Please design the layer between a stiff plastic stay and the back of a fingertip in a therapy glove. The stay is 16 x 11 mm with 4 mm corners and a flat face toward the skin, apart from one 4 mm dimple in it and an edge rounded by 0.75 mm. It rocks as the actuator above it pushes and pulls, with a moment of up to 0.23 N m, so first one end and then the other bears on the finger.

The space from the stay's face to the skin is 1.5 mm. Sideways the cloth cap leaves about 16 mm on a finger and 14 mm on the thumb, and its round end comes close to the stay's front corners. The wearer may have no feeling in the hand and can't report a sore spot. Sessions last half an hour, with sweat. Your piece must stay on the stay when the glove is pulled off. We use 360,000 a year, six in each glove: five at the tips, and one under a like stay at the root of the thumb.

A wearer without feeling makes the stay's edge the danger, more than its flat face. The lining is 1.5 mm faced foam, which fills the space, and it reaches 1 mm past the stay all round. That makes it 18 x 13 mm with 5 mm corners, so when the stay rocks its rim still lands on foam. It also bridges the dimple and leaves 1.5 mm free on each side in a finger's cap, and about 0.5 mm in the thumb's. At the front corners it runs 0.7 to 1 mm into the cap's cloth; the cloth is soft and gives.

The shape alone doesn't remove the danger. Each half of the stay takes 0.23 N m / 10.7 mm = 22 N on 0.8 cm², which is 0.27 MPa on average and about 0.6 MPa at the end, which the corners narrow. A soft foam lies flat well below that, and the rim then presses through it. The sheet is therefore a firm closed-cell EVA foam, as for shoe soles, ordered to take at least 0.6 MPa to squeeze by half. Even at the stay's end about 0.75 mm of it then stays between the rim and the skin. No foam lowers the average on the skin, which is far more than the few kPa that stop its blood flow. So the actuator must hold neither its push nor its pull on a finger without feeling, and the skin under the stay must be looked at after each session, the first ones kept short.

The foam comes as self-adhesive sheet and is cut on a steel-rule die. The adhesive holds over the stay's flat face, so no thread or staple comes near the skin. With rounded corners and no holes the blank has no small tongue that could peel first.

CAD program (OpenSCAD, mm):

```openscad
// End lining. The origin lies over the dimple's middle in the stay's other face: the foam runs from y = -1.5, at the stay's face, to the skin at y = -3, and z points to the fingertip.

$fn = 96;

STAY_T = 1.5;
STAY_W = 11;
STAY_NOSE = 3.5;
STAY_TAIL = 12.5;
STAY_CORNER = 4;
LINING_T = 1.5;  // firm closed-cell EVA, at least 0.6 MPa at half its thickness: a soft foam lies flat under the stay's rim
LINING_OVER = 1;

// A rounded rectangle from start to end along a digit.
module patch_outline(start, end, wide, corner) {
    translate([0, (start + end) / 2])
        offset(r = corner)
            square([wide - 2 * corner, end - start - 2 * corner], center = true);
}

translate([0, -STAY_T, 0])
    rotate([90, 0, 0])
        linear_extrude(LINING_T)
            patch_outline(-STAY_TAIL - LINING_OVER, STAY_NOSE + LINING_OVER,
                          STAY_W + 2 * LINING_OVER, STAY_CORNER + LINING_OVER);
```
